A 9.8 kg pipe crawler goes down a shaft on a rope, and the rope hooks on this handle. It folds back while the crawler drives. Datum: the middle of its hinge line; mm.

- Hinge: two lugs with 4.2 bores, from y 27.5 to 38.5 on each side. Inside them there is room to y ±15.
- Outside each lug, up to y 48.5, a horn stops the leg 15 from the hinge. The leg then leans 6.6° back from upright.
- Folded, the legs lie on studs 118 behind the hinge, which reach from y 39.6 to 48.1. The lift between the legs is 82.5 wide.
- Folded, it may reach 310 back.
- The centre of mass lies 26 behind the hinge. When stopped, the rope's point must be within 10 of that, fore and aft, and well above the lamps, which stand 75 over the hinge.
- Load: 100 N on the rope, 2.5 N m on the horns.
- It must not spring out of its lugs. Wet; 300 a year.

The rope should find the middle by itself, so the far end is a shallow V with its point 277 mm from the hinge. With the legs stopped but not yet loaded, that point lies 277 × sin 6.6° = 32 mm behind the hinge, 6 mm behind the centre of mass. When the crawler hangs, the 2.5 N m on the horns means 9 N forward at the point, and each leg bends from its horn by 4.5 × 262³ / (3 × 190,000 × 12.6) = 11 mm; the play in the lugs' bores adds about 2 mm. The point then lies 19 mm behind the hinge, 7 mm ahead of the centre of mass, which is still within 10. It also stands 200 mm above the lamps; the higher it is, the less such an error tilts the crawler.

Taken as a simple beam between the legs, the V bends with 100 × 90 / 4 = 2,250 N mm. In 4 mm wire that is 358 MPa. At the horns each leg sees at most 1,250 N mm, or 199 MPa. Soft stainless wire would take a set, so I use hard-drawn 301.

The legs stand 90 mm apart, clear of the lift and over the studs. The wire is threaded M4 for 7 mm at both ends, for lock nuts inside the lugs, and then gets five bends in one plane.

The part in OpenSCAD (millimetres):

```openscad
// Bail. Lies flat; its ends point inward along y, and are threaded M4.

$fn = 96;

BAIL_WIRE = 4;
BAIL_W = 90;
BAIL_LEG = 252;
BAIL_TIP = 278;
BAIL_BEND = 6;
BAIL_END = 21;

bail_corners = [
    [0, -BAIL_END],
    [0, -BAIL_W / 2],
    [-BAIL_LEG, -BAIL_W / 2],
    [-BAIL_TIP, 0],
    [-BAIL_LEG, BAIL_W / 2],
    [0, BAIL_W / 2],
    [0, BAIL_END]
];

function heading(a, b) = atan2(b.y - a.y, b.x - a.x);
function left(h) = [-sin(h), cos(h)];

// Stations [point, heading] round the bend at corner b, between a and c
function bend(a, b, c, r) =
    let (
        u = (b - a) / norm(b - a),
        v = (c - b) / norm(c - b),
        h = heading(a, b),
        turn = atan2(u.x * v.y - u.y * v.x, u * v),
        side = sign(turn),
        centre = b - u * r * tan(abs(turn) / 2) + side * r * left(h),
        steps = ceil($fn * abs(turn) / 360)
    )
    [for (i = [0 : steps])
        let (k = h + turn * i / steps)
        [centre - side * r * left(k), k]];

// Round wire along a flat polyline with bent corners
module wire(corners, d, r) {
    last = len(corners) - 1;
    stations = concat(
        [[corners[0], heading(corners[0], corners[1])]],
        [for (i = [1 : last - 1])
            each bend(corners[i - 1], corners[i], corners[i + 1], r)],
        [[corners[last], heading(corners[last - 1], corners[last])]]
    );
    n = $fn;
    m = len(stations);

    points = [for (s = stations, j = [0 : n - 1])
        let (
            t = 360 * j / n,
            q = s[0] + d / 2 * cos(t) * left(s[1])
        )
        [q.x, q.y, d / 2 * sin(t)]];

    sides = [for (i = [0 : m - 2], j = [0 : n - 1])
        let (
            k = (j + 1) % n,
            a = i * n + j,
            b = (i + 1) * n + j,
            c = (i + 1) * n + k,
            e = i * n + k
        )
        each [[a, b, c], [a, c, e]]];

    ends = [
        [for (j = [0 : n - 1]) j],
        [for (j = [n - 1 : -1 : 0]) (m - 1) * n + j]
    ];

    polyhedron(points = points, faces = concat(sides, ends), convexity = 4);
}

wire(bail_corners, BAIL_WIRE, BAIL_BEND);
```
